A close helmet's peak shades the brow, and a bare hand lifts it by its edge. It is the outermost plate on two 6 mm pivots: the visor's outer faces are at x = ±100 mm from the middle of the axis, with 1 mm washers between, and 12.5 mm disc springs press on the peak with 590 N a side. As it swings back it passes over a ridge on the skull, 6 mm thick, whose crest has a radius of 113.5 mm about a point 4 mm behind the axis. At 113.3° up and back from the front, about the same point, the ridge steps up by 5.5 mm. The closed peak's brim rises 25° towards the front, and from there the peak must end its 76° swing squarely on that step. The style calls for a roped centre rib. Make 600 a year.

The skull's ridge decides the middle of this plate. A hollow rib, 6 mm in outside radius and 4.5 mm inside, straddles the 6 mm ridge with 1.5 mm to spare on each side, and its rear end is the face that meets the step. The rib sinks into the brim towards the tip.

It is 1.5 mm DC01 drawing steel, laser cut and pressed from above in two draws. The rib is open to the punch and its flanks have 3° of draft. The roping is only 0.35 mm deep and on the outside alone, so the die can coin it while the inside stays smooth over the ridge.

Both arms end in a 12 mm radius round 6.2 mm holes, on flat, upright seats, so the springs press evenly. The brim's edge is trimmed with a 0.8 mm land, as a sharp one would cut the hand that lifts it. The land alone would leave a right-angled corner below it that can cut too, and at the sides the brim's inner corner is nearly square as well. So the polisher first rounds all three corners on a fine abrasive belt, to a radius of 0.3 to 0.4 mm along the whole brim, and only then is the peak fitted. Two rounds of 0.4 mm take up no more than the land's 0.8 mm. The program leaves them to the polisher and draws the corners sharp.

CAD program (FreeCAD, mm):

```python
"""Peak, about the middle of the pivot axis, with the front towards -Y.

It is drawn with its brim level; on the closed helmet it is turned 25 degrees up at the front.
"""

import math
import FreeCAD as App
import Part
from FreeCAD import Vector

SHEET = 1.5
GAP = 1  # between plates that swing
LAYER = SHEET + GAP
PEAK = 3 * LAYER
SEAT_X, SEAT_R, SEAT_BLEND = 95, 7, 18  # flat, upright seats keep both pivots on one axis
ARM_R = 12  # the end of each arm, round its pivot
BACK = 14  # behind its widest each row swells by so much; the side view trims that part away
DRAFT, FLANK = 3, 8  # of the pressed rib
BRIM_Z = -30
BRIM_LAND = 0.8
BRIM = ((65, -69, 20, 109, 32, 34, 0), (45, -90.5, 24, 138, 62.5, 39, 0), (25, -111.5, 28, 168, 83.5, 44, 0),
        (5, -133, 30, 193, 95, 48, 0), (-15, -155.5, 30, 216, 101.5, 52, 0), (-35, -179, 28, 235, 102, 55, 0),
        (-55, -202, 26, 254, 103, 58, 0), (-75, -225, 24, 273, 103.5, 62, 0))
PEAK_SIDE = ((-32, 7, 40), (-200, 51, 0), (-200, BRIM_Z, 0), (-16, BRIM_Z, 25))
RIB_R, RIB_TOP, RIB_H, RIB_END_H = 6, 31, 5.6, -0.3  # radius; z of its top; its height there, and at the tip
ROPES, ROPE_PITCH, ROPE_SLANT, ROPE_R, ROPE_RING, ROPE_DEPTH = 10, 7, 35, 2.5, 13, 0.35
PIVOT_HOLE = 6.2


def row_at(rows, v):
    """The row at v, on the cubic B-spline that the rows control."""
    i = min(int(v), len(rows) - 4)
    t = v - i
    shares = (1 - t) ** 3, 3 * t**3 - 6 * t * t + 4, 3 * (t + t * t - t**3) + 1, t**3
    return [sum(s * size for s, size in zip(shares, column)) / 6 for column in zip(*rows[i:i + 4])]


def level(rows, z):
    """The v of the row at height z."""
    v = 0
    for k in range(1, 24):
        step = (len(rows) - 3) / 2**k
        v += step * (row_at(rows, v + step)[0] > z)
    return v


def point(rows, angle, v):
    """A point of an egg-shaped row, from 0 degrees in front to 180 behind; round the pivot it blends into the seat."""
    z, front, widest, back, half, keel, drop = row_at(rows, v)
    s, c = math.sin(math.radians(angle)), math.cos(math.radians(angle))
    x, y = (half + keel) * s - keel, ((front + back) * c * c + (front - back) * c) / 2 + widest * s * s
    y, z = y + BACK * min(c, 0) ** 2, z - drop * c
    away = max(math.hypot(y, z) - SEAT_R, 0) / SEAT_BLEND
    return Vector(x + (SEAT_X - x) / (1 + away**4), y, z)


def raised(rows, angle, v, lift):
    """That point raised by lift."""
    p = point(rows, angle, v)
    down = (point(rows, angle, v + 0.001) - p).normalize()
    out = down.cross(point(rows, angle + 0.01, v) - p).normalize()
    return p + out * lift


def body(lift, top, bottom, rows, step=2):
    """The left half of a form grown by lift, lofted a little past the centre plane."""
    v0, v1, sections = level(rows, top), level(rows, bottom), []
    count = round(5 * (v1 - v0))
    for i in range(count + 1):
        points = [raised(rows, angle, v0 + (v1 - v0) * i / count, lift) for angle in range(-6, 187, step)]
        a, b = points[0], points[-1]
        if i in (0, count):  # flat ends
            points = [Vector(p.x, p.y, a.z + (b.z - a.z) * (p.y - a.y) / (b.y - a.y)) for p in points]
        spline = Part.BSplineCurve()
        spline.interpolate(Points=points, Parameters=[float(k) for k in range(len(points))])
        sections.append(Part.Wire([spline.toShape(), Part.makeLine(points[-1], points[0])]))
    return Part.makeLoft(sections, True, False, False, 8)


def peak_body(depth=0):
    return body(PEAK - depth, 37, -44, BRIM)


def spot(solid, z):
    """The point where a solid is met from the front at height z, on the centre plane."""
    ray = Part.makeLine(Vector(0, -300, z), Vector(0, 0, z))
    return min((v.Point for v in ray.common(solid).Vertexes), key=lambda p: p.y)


def outline(corners):
    """A side view with rounded corners that closes round the pivot, extruded across both sides."""
    upper, lower = (
        Vector(-130, ARM_R * math.cos(angle), ARM_R * math.sin(angle))
        for angle in (math.atan2(z, y) + way * math.acos(ARM_R / math.hypot(y, z))
                      for (y, z, _), way in ((corners[0], -1), (corners[-1], 1)))
    )
    middle = Vector(0, upper.y + lower.y, upper.z + lower.z).normalize() * ARM_R
    end = Vector(-130, middle.y, middle.z)
    sides = Part.makePolygon([upper] + [Vector(-130, y, z) for y, z, _ in corners] + [lower])
    arc = Part.Arc(lower, end, upper).toShape()
    view = Part.Face(Part.Wire(sides.Edges + [arc])).extrude(Vector(260, 0, 0))
    for y, z, radius in corners:
        if radius:
            corner = Vector(0, y, z)
            edge = min(view.Edges, key=lambda e: e.CenterOfMass.distanceToPoint(corner))
            view = view.makeFillet(radius, [edge])
    return view


def whole(half):
    left = half.common(Part.makeBox(300, 800, 400, Vector(0, -400, -200)))
    return left.fuse(left.mirror(Vector(0, 0, 0), Vector(1, 0, 0)))


def rib(placement, radius, length):
    """Round on top, with flanks that run down along x with draft."""
    s, c = math.sin(math.radians(DRAFT)), math.cos(math.radians(DRAFT))
    x, y = -radius * s, radius * c
    start, end = Vector(x, y, -10), Vector(x, -y, -10)
    arc = Part.Arc(start, Vector(-radius, 0, -10), end).toShape()
    flanks = Part.makePolygon([
        end,
        Vector(x + FLANK * c, -y - FLANK * s, -10),
        Vector(x + FLANK * c, y + FLANK * s, -10),
        start,
    ])
    solid = Part.Face(Part.Wire([arc] + flanks.Edges)).extrude(Vector(0, 0, length))
    solid.Placement = placement
    return solid


def peak_form(depth):
    """The brim with its hollow rib, which is roped on the outside."""
    brim = whole(peak_body(depth))
    ridge = rib(axis, RIB_R - depth, (tip - top).Length + 16)
    if not depth:
        slant = App.Placement(Vector(0, 0, 0), App.Rotation(Vector(1, 0, 0), -ROPE_SLANT))
        for i in range(ROPES):
            place = App.Placement(
                Vector(ROPE_RING + ROPE_DEPTH - RIB_R - ROPE_R, 0, ROPE_PITCH * (i + 1.3)), App.Rotation())
            rope = Part.makeTorus(ROPE_RING, ROPE_R)
            rope.Placement = axis * place * slant
            ridge = ridge.cut(rope)
    return brim.fuse(ridge)


# the line of the rib
surface = peak_body()
top, tip = spot(surface, RIB_TOP), spot(surface, BRIM_Z)
out = (tip - top).cross(Vector(1, 0, 0)).normalize()
top, tip = top + out * (RIB_H - RIB_R), tip + out * (RIB_END_H - RIB_R)
axis = App.Placement(top, App.Rotation(out * -1, Vector(1, 0, 0), tip - top, "ZXY"))

# the sheet between the form's outside and inside, trimmed to the side view
outside, inside = peak_form(0), peak_form(SHEET)
blank = outline(PEAK_SIDE).common(outside).cut(inside)

# the brim's edge, upright all round; its corners are drawn sharp, and polishing rounds them to 0.3 to 0.4 mm
rim = outside.common(Part.makePlane(800, 800, Vector(-400, -400, BRIM_Z + BRIM_LAND)))
peak = blank
for face in rim.Faces:
    trim = face.translated(Vector(0, 0, -80)).extrude(Vector(0, 0, 160))
    peak = peak.common(trim)

pivots = Part.makeCylinder(PIVOT_HOLE / 2, 260, Vector(-130, 0, 0), Vector(1, 0, 0))
result = peak.cut(pivots)
Part.show(result)
```
